If the mover dies under its load, someone has to free the motor brakes from outside, with an 8 mm socket or spanner. The brake's release cam sits deep in the chassis, and this part brings it out to the side.

Datum: the brake's back face, positive outward. The cam has a hexagon socket there, 8.1 across flats and 10 deep, and needs a quarter turn. In line with it are a 13 hole in a sheet guard at 50, and a 10 hole in the side wall, from 147.5 to 157.5. Next to the wall, bearing caps with screws stand 24.5 proud, and nothing should stick out past them. The nearest tyre passes 27 from the axis.

The part must not work its way out or jam the cam. It lives in a dusty, sometimes damp bay. 600 a year.

Cam and tool both want an 8 mm hexagon, so the rod is simply that, all the way: bright C45 hexagon bar, sawn to 177 mm. No end has to be milled or welded on. It measures 9.2 mm over its corners and turns freely in the wall's 10 mm hole.

It reaches 9.5 mm into the cam and stands 10 mm proud of the wall. That is enough for a socket or spanner, and well inside the line of the cap screws.

A groove of 7 mm diameter takes an E-clip just inside the wall, which keeps the rod from sliding out. Inward, the bottom of the cam's socket stops it. There is 0.5 mm of play at either end, so the rod is never wedged between cam and wall.

Both ends are chamfered on the lathe to find their sockets easily, and zinc plating keeps rust off.

CAD program (CadQuery, mm):

```python
"""Release rod. Z = 0 is its inner end, 9.5 inward of the brake's back face; Z points outward."""

import math

import cadquery as cq

CHASSIS_W = 570
OUTER_T = 10
INNER_X = 105
FACING = 1.5
OUTER_X = CHASSIS_W / 2 - OUTER_T
LEAD = 0.5  # lead-in on seats, bores and shaft ends
GEARBOX_X = INNER_X + FACING
GEARBOX_L = 130
MOTOR_L = 78
MOTOR_X = GEARBOX_X - GEARBOX_L
BRAKE_X = MOTOR_X - MOTOR_L
BRAKE_L = 26
CAM_SOCKET = 10
ROD_FLATS = 8
ROD_PROUD = 10
ROD_PLAY = 0.5
ROD_X = BRAKE_L - BRAKE_X - CAM_SOCKET + ROD_PLAY
ROD_L = CHASSIS_W / 2 + ROD_PROUD - ROD_X
CLIP_BORE = 7
CLIP_T = 0.9
CLIP_GROOVE_W = 1.1
CLIP_X = OUTER_X - ROD_PLAY - CLIP_T


def half_section(points):
    """A turned piece's section from (radius, z) corners, to be revolved about Z."""
    return cq.Workplane("XZ").polyline(points).close()


rod = cq.Workplane("XY").polygon(6, ROD_FLATS / math.cos(math.pi / 6)).extrude(ROD_L)

for end, way in ((0, 1), (ROD_L, -1)):  # both ends are chamfered on the lathe
    rod = rod.cut(
        half_section([
            (ROD_FLATS / 2 - LEAD, end),
            (ROD_FLATS - LEAD, end),
            (ROD_FLATS - LEAD, end + way * ROD_FLATS / 2),
        ]).revolve(360, (0, 0, 0), (0, 1, 0))
    )

groove = (
    cq.Workplane("XY")
    .workplane(offset=CLIP_X - ROD_X)
    .circle(ROD_FLATS)
    .circle(CLIP_BORE / 2)
    .extrude(CLIP_GROOVE_W)
)

result = rod.cut(groove)
```
